This piece closes the toy's hub from below and is what it slides on over dry floors. Take the hub's axis and the floor as datum. The hub's flat underside is at z = 18 mm, radius 34. Just outside it, from radius 34.1, eight collars for the arms hang down to z = 15.8, every 45° from the front (+x). Four ST2.2 x 13 screws go up through your part into it at radius 29.8, every 90° from 22.5°, with heads 4.2 across seated at z = 16.2; the hub has recesses there, 4.6 across and 1 deep. Inside lies a switch board, 26 (x) by 36 by 1.6, centred at x = -3, underside at z = 12.6, held by two ST2.2 screws from above at y = ±14.5. Its slide switch hangs down on the axis to z = 4.6. The lever, 4 by 3, ends at z = 0.6 and travels 4 mm along x, from -2 to +2. Wires need room round the board. The toy weighs up to 300 g. We make 100,000 a year.

The foot must slide freely, yet let a finger reach a switch lever that ends only 0.6 mm above the floor. So the underside is a smooth ring out to a radius of 21 mm, with rounded edges, round a dish 2.6 mm deep. The dish keeps the lever off the floor and still leaves 2 mm of it to push. The slot is 9 by 4 mm: the lever's length, its travel and 1 mm.

From the ring the wall sweeps up in a curve to the hub's rim, which leaves room inside for the wires. It is a 1.6 mm ABS shell, injection moulded, and opens straight up and down. Deep wells carry the four long screws, and a 4.4 mm dowel at the top of each locates the hub. Two posts rise to z = 12.6 for the board. A flat at the rear of the rim takes the gate, so its vestige stays inside the outline.

CAD program (FreeCAD, mm):

```python
"""Foot."""

import math
import FreeCAD as App
import Part
from FreeCAD import Vector

WALL = 1.6
DRAFT = 0.7
LEAD_IN = 0.3  # chamfer on the dowels
PILOT_D, CLEAR_D, WELL_D = 1.7, 2.5, 4.8  # holes for a screw's thread, shank and head
DOWEL_D = 4.4
DOWEL_H = 0.8
HUB_Z = 22
WAY_H = 4.4
HUB_R = 34  # of the hub's underside
FLOOR_Z = HUB_Z - WAY_H / 2
PLATE = 1.8
TRACK_Z = FLOOR_Z - PLATE
HUB_SCREW_R = 29.8
HUB_SCREW_ANGLE = 22.5
FOOT_R, FOOT_WAIST = 21, (28.5, 7)  # the smooth skid under the hub
DISH_R, DISH_H = 11, 2.6  # keeps the switch's lever off the floor
GATE_FLAT = 33.1  # a flat on the foot's rim, behind the rear collar, leaves room for the gate's vestige
LEVER_L = 4
LEVER_W = 3
SWITCH_TRAVEL = 4
BOARD_Z = 12.6
BOARD_SCREW_Y = 14.5
BOARD_PILOT_Z = 4


def tan(degrees):
    return math.tan(math.radians(degrees))


def post(d, foot, tip):
    """A round boss or cored hole along z: d across at its tip, and wider by the draft toward its foot."""
    wide = d / 2 + abs(tip - foot) * tan(DRAFT)
    radii = (wide, d / 2) if tip > foot else (d / 2, wide)
    return Part.makeCone(*radii, abs(tip - foot), Vector(0, 0, min(foot, tip)))


def pin(d, low, high):
    """A journal, seat or pin hole along z, without draft."""
    return Part.makeCylinder(d / 2, high - low, Vector(0, 0, low))


def dowel(z):
    """The chamfered dowel on a screw boss: it stands on the face at z and points up."""
    stub = pin(DOWEL_D, z, z + DOWEL_H)
    top = [e for e in stub.Edges if e.CenterOfMass.z > z + DOWEL_H - 0.01]
    return stub.makeChamfer(LEAD_IN, top)


def hub_screws():
    angles = [math.radians(HUB_SCREW_ANGLE + 90 * i) for i in range(4)]
    return [Vector(HUB_SCREW_R * math.cos(a), HUB_SCREW_R * math.sin(a), 0) for a in angles]


def board_screws():
    return [Vector(0, BOARD_SCREW_Y, 0), Vector(0, -BOARD_SCREW_Y, 0)]


def copies(shape, places):
    return [shape.translated(p) for p in places]


def rounding(centre, r, start, end):
    """An arc about centre, between two unit directions."""
    return Part.Arc(centre + start * r, centre + (start + end).normalize() * r, centre + end * r).toShape()


def bowl(depth):
    """All that lies deeper than depth under the foot's outside."""
    rim = Vector(HUB_R - 0.2 - 1.05 * depth, 0, TRACK_Z)
    toe = Vector(FOOT_R - 0.45 * depth, 0, depth)
    waist = Vector(FOOT_WAIST[0] - 0.8 * depth, 0, FOOT_WAIST[1] + 0.55 * depth)
    side = Part.Arc(toe, waist, rim).toShape().Curve
    r = 3.2 - depth
    down = Vector(0, 0, -1)

    # from the dish's 45 degree slope to the skid
    centre = Vector(DISH_R + DISH_H + 0.4 * depth + r * tan(22.5), 0, depth + r)
    inner = rounding(centre, r, Vector(-1, 0, -1).normalize(), down)

    # from the skid to the side
    hub = side.Center
    reach = math.sqrt((side.Radius - r) ** 2 - (depth + r - hub.z) ** 2)
    centre = Vector(hub.x + reach, 0, depth + r)
    outer = rounding(centre, r, down, (centre - hub).normalize())

    top = Part.makePolygon([
        rim,
        Vector(0, 0, TRACK_Z),
        Vector(0, 0, DISH_H + depth),
        Vector(DISH_R + 0.4 * depth, 0, DISH_H + depth),
        inner.Vertexes[0].Point,
    ])
    profile = Part.Wire(top.Edges + [
        inner,
        Part.makeLine(inner.Vertexes[-1].Point, outer.Vertexes[0].Point),
        outer,
        Part.Arc(outer.Vertexes[-1].Point, waist, rim).toShape(),
    ])
    solid = Part.Face(profile).revolve(Vector(0, 0, 0), Vector(0, 0, 1), 360)
    beyond = Part.makeBox(HUB_R, 2 * HUB_R, HUB_Z, Vector(depth - GATE_FLAT - HUB_R, -HUB_R, 0))
    return solid.cut(beyond)


def foot_wells():
    return copies(post(WELL_D, 0, TRACK_Z - PLATE), hub_screws())


posts = copies(post(WELL_D + 2.4, 0, TRACK_Z), hub_screws())
posts += copies(post(DOWEL_D + 0.6, 0, BOARD_Z), board_screws())
inside = Part.makeCompound(posts).common(bowl(WALL / 2))

foot = bowl(0).cut(bowl(WALL))
foot = foot.fuse(inside).removeSplitter()
foot = foot.cut(foot_wells())
foot = foot.multiFuse(copies(dowel(TRACK_Z), hub_screws())).removeSplitter()
foot = foot.cut(copies(pin(CLEAR_D, TRACK_Z - PLATE, HUB_Z), hub_screws()))
foot = foot.cut(copies(post(PILOT_D - 0.1, BOARD_Z, BOARD_PILOT_Z), board_screws()))
foot = foot.cut(copies(post(CLEAR_D - 0.2, 0, BOARD_PILOT_Z - 1.2), board_screws()))

slot_l, slot_w = LEVER_L + SWITCH_TRAVEL + 1, LEVER_W + 1
slot = Part.makeBox(slot_l, slot_w, WALL, Vector(-slot_l / 2, -slot_w / 2, DISH_H))
slot = slot.makeFillet(0.5, [e for e in slot.Edges if e.BoundBox.ZLength > WALL / 2])
foot = foot.cut(slot)

result = foot
Part.show(result)
```
